Inside a 370 W, four-pole, 50 Hz motor that drives a screw jack at about 1,370 rpm in either direction, the rotor core carries the magnetic flux and holds the cage. It turns in a stator 72 mm long with a 63 mm bore and 24 slots, at an air gap of 0.3 mm, and is shrunk on a ground shaft seat 20.03 mm across and 72 mm long. The cage is cast straight into the core from an aluminium casting alloy; it needs about 720 mm² of bars in all, none thinner than 2.5 mm or the metal will not fill them, joined by end rings 30 to 62 mm across, and 1,000 rotors are built a year.

Alternating flux would heat a solid core, so this one is stacked from stamped 0.5 mm electrical steel sheets, 72 mm high like the stator.

There are 18 closed slots of about 40 mm² each, which gives the 720 mm² of bar. They widen from 2.6 mm at the bottom to 5.3 mm near the rim, so the teeth between them keep an even width of about 4.6 mm and no part of a tooth chokes the flux. A 0.8 mm bridge closes each slot at the rim and keeps the molten alloy in.

With 18 slots against the stator's 24, the teeth never all line up at once. The stack is also skewed by 15 degrees, one stator slot, so each bar passes under a stator tooth gradually and the torque is smoother.

Outside and bore are ground in one holding after the cage is cast. That keeps the 62.4 mm outside true to the 20 mm bore, which a 0.3 mm gap needs.

CAD program (build123d, mm):

```python
"""Rotor core."""

from functools import cache
from math import pi, tan
from build123d import *

UP = (Align.CENTER, Align.CENTER, Align.MIN)
STATOR_BORE = 63
CORE_L = 72
AIR_GAP = 0.3
BARS = 18
BAR_R = (20.6, 30.4)
ROTOR_TOOTH = 4.7
SKEW = 15
ROTOR_BORE = 20


def slots(count, radii, tooth):
    """A lamination's slots between teeth of even width."""
    half = lambda r: r * tan(pi / count) - tooth / 2
    inner, outer = radii
    with BuildSketch() as slot:
        Polygon((inner, -half(inner)), (outer, -half(outer)), (outer, half(outer)), (inner, half(inner)), align=None)
        fillet(slot.vertices().group_by(Axis.X)[-1], round(half(outer) * 0.64, 1))
    with BuildSketch() as ring:
        with PolarLocations(0, count, start_angle=180 / count):
            add(slot.sketch)
    return ring.sketch


@cache
def rotor_bars():
    """The cage's bars, skewed by one stator slot."""
    return [Solid.extrude_linear_with_rotation(bar, (0, 0, 0), (0, 0, CORE_L), SKEW) for bar in slots(BARS, BAR_R, ROTOR_TOOTH).faces()]


stock = 0

with BuildPart() as core:
    Cylinder(STATOR_BORE / 2 - AIR_GAP + stock, CORE_L, align=UP)
    Hole(ROTOR_BORE / 2 - stock)
    add(rotor_bars(), mode=Mode.SUBTRACT)

result = core.part
```
